- Bone of a figure's rigid, bent arm, which helps to hold a touch screen. Left and right should be the same piece.
- Datum: the elbow, where the axes of upper arm and forearm cross. The forearm turns 67.7° out of the upper arm's line.
- Shoulder hub: its seat's floor is 252 up the upper arm.
- Wrist plate: lies under the forearm from 150 out; its groove takes the bone's end at 208.
- Covers: M4 screws with 4 of free length, at 75 and 190 up on the back, and at 100 and 165 up on the side toward the body.
- The elbow's cover leaves a round room 62 across.
- Up to two 4 mm leads run inside; one is pulled through with its plug on, 10.5 x 6 and about 20 long.
- Load: 52 N m at the wrist end, 35 N m at the shoulder.
- 80 a year, indoors.

A lead with its plug on has to pass a bent, loaded arm, so it is one unbroken tube: 25 x 4, S235, bore 17. At the wrist end 52 N m over 1,206 mm³ gives 43 MPa.

One bend of radius 50 makes the elbow. It cuts the corner by 10, so the tube's inner side stays 23 from the elbow point, inside the cover's 31. The 20 long plug still gets round it.

The 4 wall gives the M4 screws one diameter of thread. Since they reach in by 4, their ends stay out of the leads' way.

The bend lies in one plane, so only the side holes could make the tube left- or right-handed. I drill and tap them through both walls, and one piece then serves either arm. The ends are chamfered 0.5 to enter the hub's seat. Tapping follows bending.

The leads turn over the tube's inner rims, in at the shoulder and out at the wrist, and would chafe on sharp ones. So both inner rims are rounded by 1; with the chamfer outside, 2.5 of the 4 wall stays flat to stand on the hub's floor. The tapped holes' burrs would scrape the leads too. They are brushed out of the bore after tapping, from the shoulder end, since all the holes lie before the bend.

CAD program (build123d, mm):

```python
"""Arm tube. In the elbow's plane; the same for both arms."""

import math
from build123d import *

UPPER_L, UPPER_LEAN = 260, 4.5  # shoulder to elbow; the elbow hangs behind the shoulder
FORE_DROP, FORE_TOE = 27, 7  # the forearm points down and inward
LEAD_IN = 0.5
RIM_R = 1  # the leads turn over the inner rims
HUB_SEAT = 8
ARM_D = 25
ARM_WALL = 4
ARM_BEND_R = 50
ARM_END = 208
ARM_SHELL_SCREWS, ARM_COVER_SCREWS = (70, 185), (95, 160)  # down from the shoulder


def sin(degrees):
    return math.sin(math.radians(degrees))


def cos(degrees):
    return math.cos(math.radians(degrees))


def seat(point, way):
    """The place of a screw hole: on the tube's surface, z pointing out of the work."""
    return Plane(point, z_dir=way).location


def drill(places, d, depth, above=0):
    """Holes in the part that is being built, from above each place down to depth under it."""
    with Locations(*[place * Pos(0, 0, (above - depth) / 2) for place in places]):
        Cylinder(d / 2, depth + above, mode=Mode.SUBTRACT)


BACK = Vector(-1, 0, 0)
UP = Vector(0, 0, 1)
UPPER_WAY = Vector(-sin(UPPER_LEAN), 0, -cos(UPPER_LEAN))


def fore_way(side):
    return Vector(cos(FORE_TOE) * cos(FORE_DROP), -side * sin(FORE_TOE), -cos(FORE_TOE) * sin(FORE_DROP))


ELBOW_BEND = UPPER_WAY.get_angle(fore_way(1))
ELBOW_WAY = Vector(sin(ELBOW_BEND), -cos(ELBOW_BEND), 0)  # the forearm, in the elbow's plane
ARM_BORE = ARM_D - 2 * ARM_WALL
ARM_BACK_TAPS = [seat((-ARM_D / 2, UPPER_L - t, 0), BACK) for t in ARM_SHELL_SCREWS]
ARM_CROSS_TAPS = [seat((0, UPPER_L - t, ARM_D / 2), UP) for t in ARM_COVER_SCREWS]

with BuildPart() as tube:
    with BuildLine() as path:
        FilletPolyline((0, UPPER_L - HUB_SEAT, 0), (0, 0, 0), ELBOW_WAY * ARM_END, radius=ARM_BEND_R)
    with BuildSketch(Plane((0, UPPER_L - HUB_SEAT, 0), z_dir=(0, -1, 0), x_dir=(1, 0, 1))):
        Circle(ARM_D / 2)
        Circle(ARM_BORE / 2, mode=Mode.SUBTRACT)
    sweep(path=path.wire())
    chamfer([end.outer_wire().edge() for end in tube.faces().filter_by(GeomType.PLANE)], LEAD_IN)
    fillet([end.inner_wires()[0].edge() for end in tube.faces().filter_by(GeomType.PLANE)], RIM_R)
    drill(ARM_BACK_TAPS, 4, 2 * ARM_WALL, 1)
    drill(ARM_CROSS_TAPS, 4, ARM_D + 1, 1)  # after tapping, all burrs are brushed out of the bore

result = tube.part
```
